This plate closes a 600 mm camera quadcopter from above and ties down the inner ends of its four arms, over a circuit board 32 mm below with live battery contacts. Measured from the craft's centre with y forward, eight M4 screws pass through it at (±99.3, -10.3), (±82.3, -40.9), (±55.8, -137.8) and (±24.1, -123.0) mm, and in a 2 g pull-up an arm pushes up with as much as 140 N at one outer front screw. A flight controller deck, 60 x 76 mm and centred at (0, 2.5), must stay open to hands from above, a mast foot needs a 19.5 mm hole at (0, -123.5), and a light cover is tied on from y = 135 back to y = -143.5; 1,000 plates a year, at low cost, for dry weather.

Live contacts below and a low cost both point to phenolic laminate, which insulates. It is routed from 2 mm sheet, so a change of outline needs no tool. Under a 7.6 mm screw head the 140 N spreads over about 31 mm², or 4.5 MPa. How the plate bends round the front screws is to be tested.

The outline, 307 x 229 mm, follows the screws: two ears reach out to the front arms, and a broad tail takes the rear ones. The main window is at least 62 mm wide over the controller deck, so the deck can be reached with the plate in place, and it widens behind. The mast hole leaves 12 mm of plate to the screw hole on each side.

Fourteen 2 mm holes, spread from nose to tail, take the cover's ties. The nose has two further openings. Six 7 mm holes and a small cross-shaped cut complete the plate. Inside corners have a radius of at least 1.5 mm for the cutter, but the arms of the cross narrow to about 2.2 mm near its middle, so the cross needs a 2 mm cutter.

The part in FreeCAD (millimetres):

```python
"""Top plate."""

import math
import FreeCAD as App
import Part
from FreeCAD import Vector

DIAGONAL = 600
FRONT_HALF_TRACK, REAR_HALF_TRACK = 221, 209
HALF_BASE = math.sqrt(DIAGONAL**2 - (FRONT_HALF_TRACK + REAR_HALF_TRACK) ** 2) / 2
FRONT_ANGLE, REAR_ANGLE = 61, -25  # of the right arms, from +x
FRONT_REACH, REAR_REACH = 251, 169  # motor axis to the outer root screw
ROOT_PITCH = 35  # between the two root screws of an arm
AXIS_Z = 22  # height of the arms' centre line; it does not affect this flat plate
PLATE_T = 2
M4_CLEAR = 4.3
NOSE = [(19, 146, 115), (58, 133.5, 36), (71, 84, 95), (57, 21, 22)]
TOP_OUTLINE = NOSE + [(115, -5, 2), (87, -66, 250), (72.5, -119, 3), (77, -125, 6), (82, -127, 2), (78, -161, 6),
                      (56, -161, 70), (22, -151, 70), (5, -150, 2), (3, -152, 3)]
WINDOW = [(31, 85, 30), (31.5, 4, 42), (68, -15, 4), (53, -56, 9), (15, -60, 200)]
EYE = [(6.5, 136, 6.5), (37.5, 124, 32), (38.5, 88, 5), (22, 88, 14), (14, 98, 12), (6.5, 101, 3)]
CROSS_Y, CROSS_ARM = -88, [(16, -1.8, 1.5), (16, 1.8, 1.5), (1.1, 1.1, 0.5)]
MAST_HOLE_Y, MAST_HOLE_D = -123.5, 19.5
ACCESS_HOLES, ACCESS_D = [(43.5, 32.5), (61.5, -3), (61.5, -59)], 7
CANOPY_HOLES, CANOPY_D = [(41.5, 135), (56, 118), (65, 76), (56.5, 35), (85, -65.5), (51.5, -91), (0, 104), (0, -143.5)], 2
ARMS = [  # front right, rear right, rear left, front left
    App.Placement(Vector(FRONT_HALF_TRACK, HALF_BASE, AXIS_Z), App.Rotation(Vector(0, 0, 1), FRONT_ANGLE)),
    App.Placement(Vector(REAR_HALF_TRACK, -HALF_BASE, AXIS_Z), App.Rotation(Vector(0, 0, 1), REAR_ANGLE)),
    App.Placement(Vector(-REAR_HALF_TRACK, -HALF_BASE, AXIS_Z), App.Rotation(Vector(0, 0, 1), 180 - REAR_ANGLE)),
    App.Placement(Vector(-FRONT_HALF_TRACK, HALF_BASE, AXIS_Z), App.Rotation(Vector(0, 0, 1), 180 - FRONT_ANGLE)),
]
REACHES = [FRONT_REACH, REAR_REACH, REAR_REACH, FRONT_REACH]
ROOTS = [arm.multVec(Vector(-reach - k * ROOT_PITCH, 0, 0)) for arm, reach in zip(ARMS, REACHES) for k in (0, 1)]
ROOT_HOLES = [(root.x, root.y) for root in ROOTS]


def both_sides(points):
    """The points and their mirror images about the centre line."""
    return points + [(-x, *rest) for x, *rest in points[::-1] if x]


def flipped(corners):
    return [(-x, y, r) for x, y, r in corners]


def rounded_outline(corners):
    """A face within the corners (x, y, radius)."""
    points = [Vector(x, y, 0) for x, y, r in corners]
    arcs = []  # start, middle and end of each corner's arc
    for i, point in enumerate(points):
        radius = corners[i][2]
        back = (points[i - 1] - point).normalize()
        ahead = (points[(i + 1) % len(points)] - point).normalize()
        half = back.getAngle(ahead) / 2
        setback = radius / math.tan(half)
        inward = (back + ahead).normalize()
        arcs.append((point + back * setback,
                     point + inward * (radius / math.sin(half) - radius),
                     point + ahead * setback))
    edges = []
    for i, (start, middle, end) in enumerate(arcs):
        edges.append(Part.LineSegment(arcs[i - 1][2], start).toShape())
        edges.append(Part.Arc(start, middle, end).toShape())
    return Part.Face(Part.Wire(edges))


def turned(x, y, angle):
    a = math.radians(angle)
    return x * math.cos(a) - y * math.sin(a), x * math.sin(a) + y * math.cos(a)


cross = [(*turned(x, y, angle), r) for angle in (0, 90, 180, 270) for x, y, r in CROSS_ARM]
up = Vector(0, 0, PLATE_T)
plate = rounded_outline(both_sides(TOP_OUTLINE)).extrude(up)
cutouts = [rounded_outline(corners).extrude(up) for corners in (both_sides(WINDOW), EYE, flipped(EYE))]
cutouts.append(rounded_outline(cross).extrude(up).translated(Vector(0, CROSS_Y, 0)))
for places, d in (([(0, MAST_HOLE_Y)], MAST_HOLE_D), (both_sides(ACCESS_HOLES), ACCESS_D),
                  (both_sides(CANOPY_HOLES), CANOPY_D), (ROOT_HOLES, M4_CLEAR)):
    for x, y in places:
        cutouts.append(Part.makeCylinder(d / 2, PLATE_T, Vector(x, y, 0)))

result = plate.cut(cutouts)
Part.show(result)
```
